Spray liquid comes down a 16 mm tube under each side arm of a drone and must be split between two nozzles by a hollow bar, which is made of two equal halves; with four bars an aircraft, that is 16,000 halves a year. From the tube's lower end, the nozzles stand upright 113 mm to each side and screw into threaded bushes, 13 mm across and 10 mm long, whose lower faces lie 37 mm down. The pumps give up to 5 bar and feed each hollow bar with 2 L/min, the liquid is pesticide or fertiliser, and the bar hangs in the rotor's downwash.

A closed channel can't be moulded in one piece, so the bar is split along its length and welded. Both halves are the same: one end of the channel has a tongue, 0.9 mm high, and the other a matching rebate. Turned to face each other, they fit, and one mould serves all 16,000.

A tongue with exactly the outline of the rebate would leave nothing to melt, so its outer side is 0.3 mm larger, with a lead-in at the tip. The rebate is 0.3 mm deeper than the tongue is high and takes the melt, which would otherwise be squeezed into the bores for tube and bushes. A seam round the channel alone would end 2.9 mm short of the tube and 2.3 mm short of each bush, and there liquid at 5 bar would leak out between the halves. Tongue and rebate therefore run on for 5 mm beside the tube and each bush, so that the weld ends in the adhesive that holds them.

PA6-GF30 is stiff enough for a thin bar. Inside the weld, liquid reaches roughly 1,700 mm2, so 5 bar pushes the halves apart with about 850 N, spread over some 530 mm of weld.

The bar is 19 mm wide when closed and about 7 mm high. The channel inside is 3.6 mm high, with walls of about 2 mm. At each end it turns down to a boss with a 13.1 mm bore for the nozzle's bush.

In the middle, a socket holds 35 mm of the tube, which rests on a ledge and is bonded in. That length carries the knocks of landing in a crop.

The model, in CadQuery:

```python
"""Fork half. Lies on its weld face, y up, with the tube's lower end at y = -240; two of them close the liquid's channel. The shear joint is a tongue round the right half of the channel and a rebate round the left."""

import math
import cadquery as cq

DRAFT = 1
STEM_D = 16
STEM_FOOT = -240
FORK_W = 19
FORK_SOCKET = -205
FORK_TOP = -242
FORK_FOOT = -268
NOZZLE_X = 113


def tan(angle):
    return math.tan(math.radians(angle))


def both_sides(half):
    """A right half and its mirror image, as one ring."""
    return [*half, *[(-p[0], *p[1:]) for p in reversed(half) if p[0]]]


def level(points, z):
    return [(x, y, z) for x, y in points]


def area(points):
    return sum(a[0] * b[1] - a[1] * b[0] for a, b in zip(points, [*points[1:], points[0]])) / 2


def inset(points, by):
    """The polygon with every side moved inward."""
    by, moved = math.copysign(1, area(points)) * by, []
    for k, point in enumerate(points):
        a, b, c = cq.Vector(points[k - 1]), cq.Vector(point), cq.Vector(points[(k + 1) % len(points)])
        m, n = (cq.Vector(-way.y, way.x, 0).normalized() for way in (b - a, c - b))
        corner = b + (m + n) * (by / (1 + m.dot(n)))
        moved.append((corner.x, corner.y))
    return moved


def faceted(*rings):
    """A solid of flat facets through rings of corners."""
    facets = [rings[0], rings[-1]]
    facets += [[low[k - 1], low[k], high[k], high[k - 1]] for low, high in zip(rings, rings[1:]) for k in range(len(low))]
    faces = [cq.Face.makeFromWires(cq.Wire.makePolygon([cq.Vector(p) for p in facet], close=True)) for facet in facets]
    return cq.Workplane(obj=cq.Solid.makeSolid(cq.Shell.makeShell(faces)))


def drafted(points, z0, z1, draft=DRAFT):
    """A prism that has the outline at z0 and narrows toward z1; a negative draft widens it."""
    return faceted(level(points, z0), level(inset(points, abs(z1 - z0) * tan(draft)), z1))


def block(x0, x1, y0, y1, z0, z1):
    return cq.Workplane("XY", origin=(x0, y0, z0)).box(x1 - x0, y1 - y0, z1 - z0, centered=False)


def about_stem(profile, x=0):
    return cq.Workplane("XY", origin=(x, 0, 0)).polyline(profile).close().revolve(360, (0, 0, 0), (0, 1, 0))


FORK_OUTLINE = [(106, FORK_TOP), (124, FORK_FOOT), (103.5, FORK_FOOT), (100, -251.7), (96, -249.2)]
FORK_CHANNEL = [(104.8, FORK_TOP - 1.8), (118.2, -263.8), (105, -263.8), (102, -250.6), (97, -247.4)]
NOZZLE_BOSS, NOZZLE_BUSH_D, NOZZLE_BUSH_L, WELD_STEP = 9, 13, 10, 0.9
WELD_MELT, WELD_RUN = 0.3, 5  # what the tongue's outer side has to melt, and how far the seam runs on beside tube and bushes

r, bush, low = STEM_D / 2 + 0.05, NOZZLE_BUSH_D / 2 + 0.05, FORK_FOOT - NOZZLE_BOSS
socket = [(0, FORK_SOCKET + 1), (r + 1.5, FORK_SOCKET + 1), (r, FORK_SOCKET - 0.6), (r, STEM_FOOT), (r - 1.5, STEM_FOOT - 0.05), (r - 1.5, FORK_TOP - 3), (0, FORK_TOP - 3.5)]
bore = [(0, low - 1), (bush, low - 1), (bush, low + NOZZLE_BUSH_L), (3, low + NOZZLE_BUSH_L + 0.1), (3, FORK_FOOT + 6), (0, FORK_FOOT + 6.5)]
# The seam follows the channel and runs on beside tube and bushes, so that the weld ends in their adhesive
corner, heel, end = FORK_CHANNEL[0], FORK_CHANNEL[2:], low + NOZZLE_BUSH_L - WELD_RUN + WELD_STEP
wetted = [(r, STEM_FOOT + WELD_RUN - WELD_STEP), (r, corner[1]), corner, (NOZZLE_X + bush, -265.8), (NOZZLE_X + bush, end), (NOZZLE_X - bush, end), (NOZZLE_X - bush, heel[0][1]), *heel]
seam = inset(both_sides(wetted), -WELD_STEP)

half = drafted(both_sides(FORK_OUTLINE), 0, FORK_W / 2).union(
    about_stem([(0, FORK_SOCKET + 0.2), (11, FORK_SOCKET - 0.2), (11, FORK_TOP), (8.5, FORK_TOP - 1.5), (0, FORK_TOP - 1.5)])
)
for side in (1, -1):
    half = half.union(about_stem([(0, low), (bush + 1, low), (bush + 2, low + 0.3), (bush + 2, FORK_FOOT + 1), (0, FORK_FOOT + 1)], side * NOZZLE_X))
half = half.intersect(block(-200, 200, -300, -200, 0, 20))

tongue = faceted(*[level(inset(seam, by), z) for by, z in ((-WELD_MELT, 0), (0.01 - WELD_MELT, -0.5), (0.2, -WELD_STEP))])  # its tip leads in
half = half.union(tongue.intersect(block(0, 200, -300, 0, -5, 5)))
# beside the bores the tongue stands upright, so that the half leaves its mould
for room, x in ((socket, 0), (bore, NOZZLE_X)):
    half = half.cut(drafted(inset([(x + u, v) for u, v in both_sides(room)], -0.05), 0, -1, -DRAFT))
half = (
    half.cut(drafted(seam, 0, WELD_STEP + WELD_MELT).intersect(block(-200, 0, -300, 0, -5, 5)))  # the extra depth takes the melt
    .cut(drafted(both_sides(FORK_CHANNEL), -WELD_STEP, FORK_W / 2 - 2.1))
    .cut(about_stem(socket))
    .cut(about_stem(bore, NOZZLE_X))
    .cut(about_stem(bore, -NOZZLE_X))
)

result = half
```
